One person lifts this 20 L pesticide tank in and out of a drone, and 5,000 are needed a year. From a datum midway between the two carrying beams, level with their tops, the beams span x = ±132 to ±157 and are 50 mm deep; guide faces run from (±118.6, ±52) to (±108, ±65.6); under each beam at y = 0 a latch 24 mm wide turns in about its bolt to x = ±111, its underside 60 mm down, and holds against 340 N, while its bolt's head stands 5 mm up at x = ±138.5; and body walls stand at y = -101 and 83, the front one leaning forward 31° from 32 mm up. On the front wall a hose ring 25 mm wide stands out to y = -79 at x = 0, 26 to 46 mm down. It takes a filler cap with a 100 x 4 mm thread, the cap's tether, whose ring of 100 mm bore lies round the neck, an outlet cap of 44 x 4 mm at y = -15, 336 mm down, and four feet at (±85, ±50), 311 mm down.

HDPE stands up to pesticide and knocks, and blow moulding gives tank, necks and handle in one hollow piece with a nominal wall of 2.8 mm. Wide shoulders rest on the beams and lean forward over the sloping front wall, which wins volume. Below them a sump of 242 x 162 mm hangs between the beams, its corners cut to suit the guides.

The mould parts in the centre plane, so everything on the flanks has to draw sideways. The latch niches do: 14 mm deep, with a ledge 1 mm below the latch that slopes only 2°, too little for the load to slide off. Their lips have a 4 mm radius. Shallow channels in the shoulders clear the bolt heads. A groove down the front of the sump clears the hose ring by about 6 mm. It is 8 mm deep and does not draw: the warm wall has to give as the mould opens, which the first mouldings must show.

The filler leans forward 12° and leaves about 91 mm clear. The handle stands behind it, on the centre plane. The full tank weighs about 22 kg and is lifted by a gloved hand, so the window is 95 mm long and 40 to 50 mm high. Posts of 25 mm and a bar 20 mm lower would leave a window of 69 mm by 21 to 28 mm, which is 26 mm too short and at least 12 mm too low. Between the filler cap and the rear wall there is room for about 120 mm of handle, so the posts are 12 mm thick, their edges rounded to 5 mm. Each mould half is 13 mm deep there, more than a post is thick, so the wall thins: the first mouldings are to be cut open at the posts. The outlet is at the lowest point and is drilled after moulding.

The part in build123d (millimetres):

```python
"""Tank. z counts from the ground: the brief's datum, level with the tops of the beams, is at z = 616."""

import math
from functools import cache
from build123d import *

DRAFT = 0.6  # the default of post(); no face of the tank has it
THREAD_ANGLE = 55
CUT = Mode.SUBTRACT
BEAM_X = 144.5
BEAM_W = 25
BEAM_H = 50
BOLT_X = BEAM_X - 6  # the latch bolts stand nearer the beam's inner wall
BELLY = 566
BEAM_TOP = BELLY + BEAM_H
FRONT_PLAN = [(0, -362), (116, -325), (170, -186), (165, -104)]
HOOD_SKIRT = 2.6
TANK_WALL, TANK_EDGE, TANK_BLEND = 2.8, 7, 3
TANK_RIDGE, TANK_CORNER, TANK_CREST, TANK_KNEE = (0, -170, 798), (106, -157, 780), (92, -33, 808), (175, -100, 682)
SUMP_X, SUMP_Y, SUMP_CORNER, SUMP_Z, KEEL_Z, CROWN = 121, 79, (96, 47), 305, 293, 0.02
FILLER = (0, -120, 853)
FILLER_TILT = 12
NECK_D = 100
NECK_TOP = -5
NECK_PITCH = 4
TETHER_R = 14
BEAD_Z = -2 * TETHER_R + 0.2
OUTLET_Y = -15
OUTLET_D = 44
OUTLET_Z = 280
OUTLET_HOLE = 25
OUTLET_PITCH = 4
NECK_ROOT, OUTLET_ROOT, NECK_START, OUTLET_START = NECK_D / 2 - 1.4, OUTLET_D / 2 - 1.4, -21, 3.6  # threads
RIDGE_TIP = 0.8
FOOT_AT = (85, 50)
SPACER_L = 10
LATCH_PLAY = 0.25
LATCH_BITE = 10
LATCH_H = SPACER_L - LATCH_PLAY
NICHE_DEEP, NICHE_HALF, NICHE_HIGH, NICHE_LIP, NICHE_DRAFT, LEDGE_GAP = 14, 24, 20, 4, 2, 1  # width and height are those of its back wall
LEDGE_Z = BELLY - LATCH_H - LEDGE_GAP
HEAD_ROOM, HEAD_ROOM_HIGH = 8, 9  # in the tank's shoulder, from the axis of a latch's bolt and from the beam


def tan(angle):
    return math.tan(math.radians(angle))


def both(half):
    """A whole outline from its +x half, which is listed from front to rear."""
    return [*half, *((-x, y) for x, y in reversed(half) if x)]


def inset(outline, by):
    """The outline with each side moved inward."""
    sides = list(zip(outline, outline[1:] + outline[:1]))
    hand = math.copysign(1, sum(a[0] * b[1] - a[1] * b[0] for a, b in sides))
    inward = [Vector(a[1] - b[1], b[0] - a[0]).normalized() * hand for a, b in sides]
    moved = [Vector(p) + (m + n) * (by / (1 + m.dot(n))) for p, m, n in zip(outline, inward[-1:] + inward, inward)]
    return [(p.X, p.Y) for p in moved]


def post(at, d, z0, z1, draft=DRAFT, on=Plane.XY):
    """A round boss or core pin from z0 to z1, narrowing by its draft on the way."""
    base = Plane(on.from_local_coords((*at, z0)), x_dir=on.x_dir, z_dir=on.z_dir * math.copysign(1, z1 - z0))
    high = abs(z1 - z0)
    return Solid.make_cone(d / 2, d / 2 - high * tan(draft), high, base) if draft else Solid.make_cylinder(d / 2, high, base)


def hole(at, d, z0, z1, on=Plane.XY):
    return post(at, d, z0, z1, 0, on)


def sides(*solids):
    """Each feature, and its mirror image on the other side of the centre plane."""
    return [*solids, *(s.mirror(Plane.YZ) for s in solids)]


def facet(a, b, c):
    """The plane through three corners, which run anticlockwise as seen from outside."""
    return Plane(a, z_dir=(Vector(b) - Vector(a)).cross(Vector(c) - Vector(a)))


def faceted(facets, wall=0, mirrored=True):
    """The convex body behind the facets and their mirror images, set in by wall."""
    planes = list(facets)
    if mirrored:
        flip = lambda v: Vector(-v.X, v.Y, v.Z)
        planes += [Plane(flip(f.origin), z_dir=flip(f.z_dir)) for f in facets if abs(f.z_dir.X) > 1e-6]
    body = Solid.make_box(900, 1000, 1000, Plane((-450, -500, 0)))
    for plane in planes:
        body = body.split(plane.offset(-wall), keep=Keep.BOTTOM)
    return body.solid()


def thread(lead, turns, root, crest, tip):
    """A right-handed ridge about z that starts on +x; its foot is sunk in the wall that carries it."""
    foot = root + math.copysign(0.5, root - crest)
    wide = tip + 2 * abs(crest - foot) * tan(THREAD_ANGLE / 2)
    section = [(foot, 0, -wide / 2), (crest, 0, -tip / 2), (crest, 0, tip / 2), (foot, 0, wide / 2)]
    return Solid.sweep(Face(Wire.make_polygon(section)), Edge.make_helix(lead, lead * turns, root), is_frenet=True)


def turned(profile, axis=Axis.Z):
    """A body of revolution from (radius, height) corners."""
    place = (lambda r, h: (r, 0, h)) if axis == Axis.Z else (lambda r, h: (h, 0, r))
    return Solid.revolve(Face(Wire.make_polygon([place(r, h) for r, h in profile])), 360, axis)


def level(z, way=1):
    return Plane((0, 0, z), z_dir=(0, 0, way))


ALONG_X = Plane.YZ  # sketch in y and z
NECK = Plane(FILLER, x_dir=(1, 0, 0), z_dir=(0, -tan(FILLER_TILT), 1))
HOOD_PLAN = inset(both(FRONT_PLAN), -HOOD_SKIRT)
HOOD_BACK = Plane((0, HOOD_PLAN[3][1], 648), z_dir=(0, 1, tan(31)))
TANK_FRONT = Plane((0, HOOD_BACK.origin.Y + 3, 648), z_dir=(CROWN, -1, -tan(31)))
TANK_FLANK = facet(TANK_CORNER, TANK_KNEE, TANK_CREST)
TANK_FACETS = [
    facet(TANK_RIDGE, TANK_CORNER, TANK_CREST), facet((0, -33, 822), TANK_CREST, (90, 72, 792)), TANK_FLANK, TANK_FRONT,
    facet(TANK_RIDGE, (0, -177, 776), TANK_CORNER), facet(TANK_CORNER, (102, -166, 764), TANK_KNEE),
    Plane(TANK_KNEE, z_dir=(1, 0.035, 0)), Plane((*TANK_KNEE[:2], 636), z_dir=(1, 0, -1)), Plane((BEAM_X - BEAM_W / 2, 0, BEAM_TOP), z_dir=(CROWN, 0, -1)),
    Plane((0, 81.5, 700), z_dir=(CROWN, 1, 0)), Plane((169, 60, 700), z_dir=(0.45, 1, 0))]
SUMP_SIDES = [Plane((SUMP_X, 0, BEAM_TOP), z_dir=(1, 0, 0))]
SUMP_SIDES += [Plane((SUMP_CORNER[0], end * SUMP_Y, BEAM_TOP), z_dir=n) for end in (1, -1) for n in ((CROWN, end, 0), (SUMP_Y - SUMP_CORNER[1], end * (SUMP_X - SUMP_CORNER[0]), 0))]
SUMP_FLOOR = Plane((FOOT_AT[0], 0, SUMP_Z), x_dir=(1, 0, CROWN), z_dir=(CROWN, 0, -1))
SUMP_FACETS = [*SUMP_SIDES, SUMP_FLOOR, level(660)]
KEEL_FACETS = [*(Plane((0, end * (SUMP_Y + 0.5), 0), z_dir=(CROWN, end, 0)) for end in (1, -1)), Plane((63, 0, SUMP_Z), z_dir=(1, 0, -0.7)),
               Plane((0, 0, KEEL_Z - 1), z_dir=(CROWN, 0, -1)), level(330)]
RECESS_FACETS = [Plane(TANK_FLANK.origin - TANK_FLANK.z_dir * 14, z_dir=-TANK_FLANK.z_dir), Plane((160, -70, 703), z_dir=(-0.3, 0.12, -1)),
                 Plane((120, -116, 764), z_dir=(-0.45, -1, -0.85)), Plane((115, -111, 770), z_dir=(-1, -0.33, 0.4)),
                 Plane((260, 0, 0), z_dir=(1, 0, 0)), Plane((0, 140, 0), z_dir=(0, 1, 0)), level(900)]
GROOVE_FACETS = [Plane((165, 0, 668), z_dir=(-1, 0, -0.8)), Plane((165, 0, 668), z_dir=(-1, 0, 1.2)), Plane((173, -88, 0), z_dir=(-0.6, -1, 0)),
                 Plane((170, 5, 0), z_dir=(-0.6, 1, 0)), Plane((220, 0, 0), z_dir=(1, 0, 0))]
NICHE_BACK, NICHE_SLOPE = SUMP_X - NICHE_DEEP, tan(NICHE_DRAFT)
NICHE_FACETS = [Plane((NICHE_BACK, 0, 0), z_dir=(-1, 0, 0)), Plane((SUMP_X - LATCH_BITE, 0, LEDGE_Z), z_dir=(-NICHE_SLOPE, 0, -1)), Plane((NICHE_BACK, 0, LEDGE_Z + NICHE_HIGH), z_dir=(-1, 0, 1)),
                *(Plane((NICHE_BACK, end * NICHE_HALF, 0), z_dir=(-0.3, end, 0)) for end in (1, -1)), Plane((SUMP_X + NICHE_DEEP, 0, 0), z_dir=(1, 0, 0))]
HEAD_FACETS = [*(Plane((BOLT_X - HEAD_ROOM, end * HEAD_ROOM, BEAM_TOP + HEAD_ROOM_HIGH), z_dir=(-NICHE_SLOPE, end, 0.6)) for end in (1, -1)),
               *(Plane((BOLT_X - HEAD_ROOM, 0, BEAM_TOP + HEAD_ROOM_HIGH), z_dir=n) for n in ((-1, 0, 0), (-NICHE_SLOPE, 0, 1))), level(BEAM_TOP - 8, -1), Plane((220, 0, 0), z_dir=(1, 0, 0))]
HANDLE = [(-46, 790), (-43.5, 882), (75.5, 876), (73.5, 770), (-46, 770)]
HANDLE_WINDOW, HANDLE_W, HANDLE_EDGE = [(-34, 760), (-32, 862), (63, 857), (61.5, 760)], 26, 5  # the window takes a gloved hand; the edge suits its 12 mm posts
SCOOP_D, SCOOP_DEEP = 110, 8  # the front groove, which clears the hose ring; an undercut that the mould halves have to strip from


def rounded(facets, wall, edge=TANK_EDGE, mirrored=True):
    """A convex body with round edges, set in by wall."""
    return faceted(facets, edge, mirrored).offset_3d([], edge - wall, kind=Kind.ARC)


def tank_handle(wall):
    with BuildPart() as handle:
        with BuildSketch(ALONG_X) as side:
            Polygon(*inset(HANDLE, wall)[::-1], align=None)
            fillet(side.vertices().filter_by_position(Axis.Y, 840, 900), 11 - wall)
            with BuildSketch(ALONG_X, mode=CUT) as window:
                Polygon(*inset(HANDLE_WINDOW, -wall)[::-1], align=None)
                fillet(window.vertices().filter_by_position(Axis.Y, 820, 900), 5 + wall)
        extrude(amount=HANDLE_W / 2 - wall, both=True)
        fillet([e for e in handle.edges() if abs(abs(e.center().X) - HANDLE_W / 2 + wall) < 0.01 and e.center().Z > 778], HANDLE_EDGE - wall)
    return handle.part


@cache
def tank_body(wall, neck_top):
    """The outside of the tank, or with wall its inside."""
    neck, outlet = NECK_D / 2 - wall, OUTLET_ROOT - wall
    bead = [(neck, BEAD_Z), (neck + 0.8, BEAD_Z + 0.8), (neck + 0.8, BEAD_Z + 1.8)] if not wall else [(neck, BEAD_Z - 0.5), (neck + 0.15, BEAD_Z + 1.2)]  # keeps the tether on
    floor, flare = OUTLET_Z + wall, KEEL_Z - 1 + wall * 0.38
    with BuildPart() as body:
        add(rounded(TANK_FACETS, wall))
        add(sides(rounded(RECESS_FACETS, -wall, 5, False), rounded(GROOVE_FACETS, -wall, 2, False)), mode=CUT)
        filler = NECK.location * turned([(0, -70), (neck, -70), *bead, (NECK_ROOT - 1.04 * wall, BEAD_Z + 4 - wall / 3), (NECK_ROOT - 1.04 * wall, neck_top), (0, neck_top)])
        for limb in (filler, tank_handle(wall), rounded(SUMP_FACETS, wall)):
            add(limb)
            fillet(body.edges(Select.NEW), TANK_BLEND + wall)
        for facets in (NICHE_FACETS, HEAD_FACETS):  # for the nose of each latch, and for the head of its bolt
            add(sides(rounded(facets, -wall, TANK_BLEND, False)), mode=CUT)
            fillet(body.edges(Select.NEW), NICHE_LIP - wall)
        add(rounded(KEEL_FACETS, wall))
        with BuildPart(mode=CUT) as scoop:
            add(hole((0, -SUMP_Y - 2 - SCOOP_D / 2 + SCOOP_DEEP), SCOOP_D + 2 * wall, 280, BEAM_TOP + 12 + wall))
            fillet(scoop.edges().sort_by(Axis.Z)[-1], 12 + wall)
        add(turned([(0, floor), (outlet - 0.6, floor), (outlet, floor + 0.6), (outlet, flare), (outlet + 8, flare + 8), (0, flare + 14)]).translate((0, OUTLET_Y, 0)))
        if not wall:
            add(NECK.location * Pos(0, 0, NECK_START) * thread(NECK_PITCH, 2.7, NECK_ROOT, NECK_D / 2, RIDGE_TIP))
            add(Pos(0, OUTLET_Y, OUTLET_Z + OUTLET_START) * thread(OUTLET_PITCH, 1.6, OUTLET_ROOT, OUTLET_D / 2, RIDGE_TIP))
    return body.part


with BuildPart() as tank:
    add(tank_body(0, NECK_TOP))
    add(tank_body(TANK_WALL, 0), mode=CUT)
    add(hole((0, OUTLET_Y), OUTLET_HOLE, OUTLET_Z - 1, KEEL_Z), mode=CUT)

result = tank.part
```
